A welding carriage hangs on the edges of a spring-steel band, 1.9 mm thick with 0.25 mm edge breaks, by four of these; that makes 800 a year. Each turns on a 6 mm axle that stands 12 mm outside the band's edge, in two 6 × 19 × 6 mm ball bearings with a 2 mm spacer between their inner rings.

Heights count from the band's mid-plane. The carriage's underside is at +9 mm, with a 2 mm spacer under it, and track bars lie at −17 mm, with a 4.5 mm axle head to fit above them. Screw heads 1.65 mm high stand on the band from 9.6 mm inside its edge. Beside one of the rollers, the gear housing's wall stands 21 mm from the axle, over the roller's whole height.

Two of the four move 6 mm outward to free the band. They must then still rest on it and lead it back in. The band may be bent to a 1,000 mm radius. Worst load: 600 N radial, 160 N axial, among grit and spatter.

Radial load on a thin edge settles the material. The groove's root is 24 mm across, and the band bears on 1.4 mm of its edge, so 600 N gives 0.418 × √(600 × 200,000 / (1.4 × 12)) = 1,120 MPa. That calls for a hard surface: 16MnCr5, turned, case-hardened and ground.

The groove is 2 mm wide at the root, 0.1 more than the band. Its flanks flare at 20°, so a bent band doesn't bind.

The two rims differ on purpose. The lower one is 30 mm across and reaches 3 mm under the band, so a 6 mm opening clears it by 3 mm. The upper flange is 40 mm, reaches 8 mm over the band and still overlaps it by 2 mm when open. Its underside slopes 5° to lead the band in, and it stops short of the screw heads, and 1 mm short of the gear housing.

The body is 14 mm wide: two 6 mm bearing seats and a 2 mm rib, with the groove midway so both bearings share the load.

The model, in build123d:

```python
"""Roller. Its lower face is at z = 0, so the band's mid-plane is at z = 7."""

import math
from typing import NamedTuple
from build123d import *

COARSE = {2: 0.4, 2.5: 0.45, 3: 0.5, 4: 0.7, 5: 0.8, 6: 1, 8: 1.25, 10: 1.5}  # ISO metric pitches
G14, G14_PITCH = 13.16, 1.337  # ISO 228 G1/4
TIGHT = 0.009  # a bearing's turning ring, k5 or N7
LEAD_IN = 0.4  # chamfer at the mouth of a seat
DRILL_POINT = 0.3  # height of a 118 degree point, in diameters
SUNK = 0.1  # a countersunk head lies this far under the face
TOP = (0, 0, 1)
BOTTOM = (0, 0, -1)
RIGHT = (1, 0, 0)
REAR = (0, 1, 0)


class Holes(NamedTuple):
    """Like holes whose mouths lie at points and open toward side. Kinds: drill, tap, ream, bore (a flat-bottomed
    seat), recess (flat-bottomed, no fit) and sink (for a countersunk screw of size d)."""
    kind: str
    d: float
    depth: float
    side: tuple
    points: list
    through: bool = False
    run_out: float = 0.6  # how much deeper the drill goes than the reamer; 0 where a pin seats on the point
    lead_in: float = LEAD_IN  # 0 where a countersink has no room

    @property
    def pitch(self):
        return G14_PITCH if self.d == G14 else COARSE[self.d]

    @property
    def pilot(self):
        """Diameter and depth that are drilled before a tap or a reamer."""
        if self.kind == "tap":
            return round(self.d - self.pitch + 0.01, 1), self.depth + 1.6 * self.pitch
        return round(self.d - 0.2, 1), self.depth + self.run_out

    @property
    def mouth(self):
        return 2.24 * self.d + 2 * SUNK if self.kind == "sink" else self.d + 2 * self.lead_in


ROLLER_D, ROLLER_W, ROLLER_ROOT, ROLLER_RIB_D = 30, 14, 24, 16
GROOVE_W, GROOVE_FLARE = 2, 20  # the flare lets a bent band through
ROLLER_FLANGE_D, ROLLER_FLANGE_SLOPE = 40, 5  # the open rollers rest on the band with this flange, and lead it into their grooves
ROLLER_HOLES = [Holes("bore", 19 - TIGHT, 6, BOTTOM, [(0, 0, 0)]), Holes("bore", 19 - TIGHT, 6, TOP, [(0, 0, ROLLER_W)]),  # 626
                Holes("drill", ROLLER_RIB_D, ROLLER_W, TOP, [(0, 0, ROLLER_W)], True)]


def seat(point, side, x_dir=None):
    """The place of a part whose z axis points toward side."""
    return Location(Plane(point, x_dir=x_dir or (REAR if abs(side[0]) > 0.9 else (side[1], -side[0], 0) if side[0] else RIGHT), z_dir=side))


def outline(*corners):
    """A polygon; a corner with a third number is rounded to that radius."""
    with BuildSketch(mode=Mode.PRIVATE) as shape:
        Polygon(*[corner[:2] for corner in corners], align=None)
        for x, y, r in (corner for corner in corners if len(corner) == 3 and corner[2]):
            fillet(shape.vertices().sort_by_distance((x, y, 0))[0], r)
    face = shape.face()
    return face if face.normal_at().Z > 0 else -face


def half(*corners):
    """Half section of a turned piece from its corners (radius, z)."""
    return Plane.XZ * outline(*corners)


def cut_holes(table):
    """Cuts a hole table into the part that is being built. Threads are plain, at their major diameter."""
    for holes in table:
        r, deep = holes.d / 2, -holes.depth
        if holes.kind == "sink":
            corners = [(holes.mouth / 2, 0), (r, r - holes.mouth / 2), (0, r - holes.mouth / 2)]
        else:
            corners = [(holes.mouth / 2, 0), (r, -holes.lead_in)] if holes.kind in ("ream", "bore") and holes.lead_in else [(r, 0)]
            corners += [(r, deep)]
            if holes.through or holes.kind in ("bore", "recess"):
                corners += [(0, deep)]
            elif holes.kind == "drill":
                corners += [(0, deep - DRILL_POINT * holes.d)]
            else:
                d, depth = holes.pilot
                corners += [(d / 2, deep), *[(d / 2, -depth)] * (depth > holes.depth), (0, -depth - DRILL_POINT * d)]
        tool = Solid.revolve(half((0, 0), *corners), 360, Axis.Z)
        with Locations(*[seat(point, holes.side) for point in holes.points]):
            add(tool, mode=Mode.SUBTRACT)


GROOVE_MOUTH = GROOVE_W + (ROLLER_D - ROLLER_ROOT) * math.tan(math.radians(GROOVE_FLARE))
ROLLER_GROOVE = [(ROLLER_D / 2, (ROLLER_W - GROOVE_MOUTH) / 2), (ROLLER_ROOT / 2, (ROLLER_W - GROOVE_W) / 2),
                 (ROLLER_ROOT / 2, (ROLLER_W + GROOVE_W) / 2), (ROLLER_D / 2, (ROLLER_W + GROOVE_MOUTH) / 2)]

r, rim = ROLLER_D / 2, ROLLER_FLANGE_D / 2
lip = ROLLER_GROOVE[-1][1] + (rim - r) * math.tan(math.radians(ROLLER_FLANGE_SLOPE))
with BuildPart() as roller:
    revolve(half((0, 0), (r - 0.5, 0), (r, 0.5), *ROLLER_GROOVE, (rim, lip), (rim, ROLLER_W - 0.5), (rim - 0.5, ROLLER_W), (0, ROLLER_W)), Axis.Z)
    cut_holes(ROLLER_HOLES)

result = roller.part
```
